Crews release a drone's folding arm by pressing the end of its lock bolt with a gloved thumb. Please design what the thumb presses.

The bolt is 6 mm thick and ends in a spigot 5 mm in diameter and 3.9 mm long. It comes up through a 6 mm bore in a flat metal plate. With the arm locked, the spigot's foot stands 3.6 mm above that plate. Pressed down 3.6 mm, the part must land on the plate and stop the bolt there. It goes on last, from above, once the plate is in place. Allow for a 50 N push, rain, sun and frost. Each aircraft has four arms, so we need 40,000 a year.

The part is a small cap, moulded in PC-ABS, since 40,000 a year suit a multi-cavity tool and the load is light.

Its underside has to be wider than the 6 mm bore, or it would follow the bolt into the plate. At 8.8 mm across it overlaps the plate by 1.4 mm all round. A 50 N push on that ring, about 33 mm2, is only 1.5 MPa.

The blind bore is 5.08 mm wide and 3.9 mm deep. That leaves 0.04 mm all round for adhesive, and the closed end sits on the spigot's tip, which sets the height. A chamfer at the mouth helps the cap start.

The top is 1.4 mm thick, and its edge is bevelled for the thumb. The outside narrows slightly upward and the bore is short, so the cap leaves a plain two-part tool.

The part in CadQuery (millimetres):

```python
"""Lock button."""

import cadquery as cq

FORK_H = 10
FORK_PLATE = 3.5
LOCK_PUSH = 3.6
BOLT_TOP = 21
BUTTON_Z = FORK_H + FORK_PLATE + LOCK_PUSH
SPIGOT_D = 5


def turned(profile):
    """A body of revolution from its section, as (radius, height)."""
    return cq.Workplane("XZ").polyline(profile).close().revolve(360, (0, 0), (0, 1))


h, r = BOLT_TOP - BUTTON_Z, SPIGOT_D / 2 + 0.04
button = turned([(r + 0.3, 0), (4.4, 0), (4.25, h + 0.6), (3.5, h + 1.4), (0, h + 1.4), (0, h), (r, h), (r, 0.4)])

result = button
```
